The left outer finger of a toy hand tilts on a swivel with a pin at each end. A housing holds the front pin. This part holds the rear one and closes the housing.

Datum: the tilt axis, at the housing's rear face; up and outward are positive.

- Swivel pin: 3.6 mm across, reaching 2.6 mm behind the face. It turns through 16°.
- Tenon of the finger carrier: 7.2 mm wide (−6.8 to +0.4) and 3 mm high (11.7 to 14.7 up), also 2.6 mm long.
- Housing peg: 2.4 mm across, 2.6 mm long, 3.1 mm outward and 13.3 mm up.
- The finger itself: below 7 mm up it passes outside the plate as it is put in, spread and tilted, and comes as near as 3.2 mm outward.
- Load on the pin: about 30 N up or down, with the finger pulled hard.
- No looseness at the tenon. Pressed on by hand, without screws.
- Volume: 100,000 a year.

All three neighbours end 2.6 mm behind the face, so a flat plate 2.6 mm thick takes them flush.

The swivel pin runs in a 3.8 mm hole with a lead-in. The tenon's opening is 0.15 mm free all round except at six small ribs, which the tenon crushes. That takes up moulding scatter and leaves no play. The peg's hole has four such ribs and ties the plate to the housing.

The pin's 30 N passes up a neck to the tenon, 8.7 mm wide at its narrowest. The neck's middle lies 2.4 mm inward of the pin there, so bending adds to the pull: 1.3 + 2.2 = 3.5 MPa, low for ABS. The thinnest wall beside the pin is 1.2 mm, since the finger passes outside it.

The weak spot is the bar over the tenon, from which the plate hangs when the pin is pulled down. The outer of its two ribs takes about the whole 30 N, 1.35 mm from the end of the 7.5 mm opening: 30 × 1.35 × (6.15/7.5)² = 27 N mm. With the plate's top flush with the housing's, at 16.2 mm, the bar would be 1.35 mm high and see 34 MPa. ABS yields at about 40 MPa, which leaves too little for a pull that comes again and again. So the plate's top stands 1 mm above the housing's, at 17.2 mm; the bar is 2.35 mm high and sees 11 MPa.

Every opening runs straight through the plate, so injection moulding needs no slides.

The model, in FreeCAD:

```python
"""End plate left."""

import FreeCAD as App
import Part
from FreeCAD import Vector
from math import radians, sin, tan

DRAFT = 1
PLAY = 0.2
CRUSH = 0.1
CRUSH_RIB = 0.6
RELIEF = 0.3
LEAD = 0.3  # lead-in chamfers
PIVOT = 3.6
PEG = 2.4
HOUSING_BACK = -9.5
HOUSING_TOP = 16.2
PLATE_TOP = HOUSING_TOP + 1  # for the bar over the tenon, from which the plate hangs
HOUSING_INSIDE = -8.4
HOUSING_OUTSIDE = 5.6
HOUSING_PEG, END_PLATE = (3.1, 13.3), 2.6
WING_Y = (11.7, 14.7)
WING_Z = (-6.8, 0.4)
FORWARD, BACKWARD = Vector(1, 0, 0), Vector(-1, 0, 0)


def outline(corners, x, inset=0):
    """A wire at x through corners (z, y), or (z, y, radius) where one is rounded, moved inward by the inset."""
    points = [Vector(x, c[1], c[0]) for c in corners]
    sides = [(q - p).normalize() for p, q in zip(points, points[1:] + points[:1])]
    inward = [FORWARD.cross(side) for side in sides]
    runs = []
    for k, corner in enumerate(corners):
        a, b = inward[k - 1], inward[k]
        here = points[k] + (a + b) * (inset / (1 + a.dot(b)))
        if len(corner) < 3:
            runs.append([here])
            continue
        radius = corner[2] - inset
        back, on = sides[k - 1] * -1, sides[k]
        half = back.getAngle(on) / 2
        reach = radius / tan(half)
        middle = here + (back + on).normalize() * (radius * (1 / sin(half) - 1))
        runs.append([here + back * reach, middle, here + on * reach])
    edges = []
    for run, following in zip(runs, runs[1:] + runs[:1]):
        if len(run) == 3:
            edges.append(Part.Arc(*run).toShape())
        edges.append(Part.LineSegment(run[-1], following[0]).toShape())
    return Part.Wire(edges)


def block(z0, z1, y0, y1):
    """A box through the thickness of the plate."""
    return Part.makeBox(END_PLATE, y1 - y0, z1 - z0, Vector(HOUSING_BACK - END_PLATE, y0, z0))


def bore(diameter, at=(0, 0)):
    """A round hole through the plate, at (z, y)."""
    return Part.makeCylinder(diameter / 2, END_PLATE, Vector(HOUSING_BACK, at[1], at[0]), BACKWARD)


def lead_in(diameter, at=(0, 0)):
    """The chamfer at the mouth of a hole."""
    radius, depth = diameter / 2 + LEAD, 1.5 * LEAD
    return Part.makeCone(radius, radius - depth, depth, Vector(HOUSING_BACK, at[1], at[0]), BACKWARD)


def crush_hole(diameter, at=(0, 0), rib=CRUSH_RIB):
    """A socket: the peg crushes four thin ribs, which takes up what the mouldings scatter and spares the boss."""
    z, y = at
    ribs = [
        block(z - diameter, z + diameter, y - rib / 2, y + rib / 2),
        block(z - rib / 2, z + rib / 2, y - diameter, y + diameter),
    ]
    hole = bore(diameter + RELIEF, at)
    for bar in ribs:
        hole = hole.cut(bar)
    return hole.fuse(bore(diameter - CRUSH, at))


def mortise(across, high):
    """A socket for a square tenon, between those limits, with six ribs that the tenon crushes."""
    (a, b), (c, d), free, bite = across, high, RELIEF / 2, CRUSH / 2
    ribs = [block(z - 0.5, z + 0.5, *ys) for z in (a + 1.2, b - 1.2) for ys in ((c - 1, c + bite), (d - bite, d + 1))]
    ribs += [block(*zs, (c + d) / 2 - 0.5, (c + d) / 2 + 0.5) for zs in ((a - 1, a + bite), (b - bite, b + 1))]
    hole = block(a - free, b + free, c - free, d + free)
    for rib in ribs:
        hole = hole.cut(rib)
    return hole


def make_end_plate_left():
    """The swivel's rear bearing, pressed on the rear tenon of the finger carrier and on the housing's peg.

    x runs forward along the tilt axis, y up and z outward; the housing's rear face, the brief's datum, is at x = -9.5.
    """
    corners = [
        (HOUSING_INSIDE, PLATE_TOP),
        (HOUSING_OUTSIDE, PLATE_TOP, 2.5),
        (HOUSING_OUTSIDE, 8),
        (2, 7),
        (2, 3),
        (3.1, 1),
        (3.1, -4, 3),
        (-3.8, -4, 2.4),
        (HOUSING_INSIDE, 7),
    ]
    front = outline(corners, HOUSING_BACK)
    rear = outline(corners, HOUSING_BACK - END_PLATE, END_PLATE * tan(radians(DRAFT)))
    piece = Part.makeLoft([front, rear], True, True)
    for tool in (
        crush_hole(PEG, HOUSING_PEG),
        lead_in(PEG, HOUSING_PEG),
        mortise(WING_Z, WING_Y),
        bore(PIVOT + PLAY),
        lead_in(PIVOT + PLAY),
    ):
        piece = piece.cut(tool)
    return piece.removeSplitter()


result = make_end_plate_left()
Part.show(result)
```
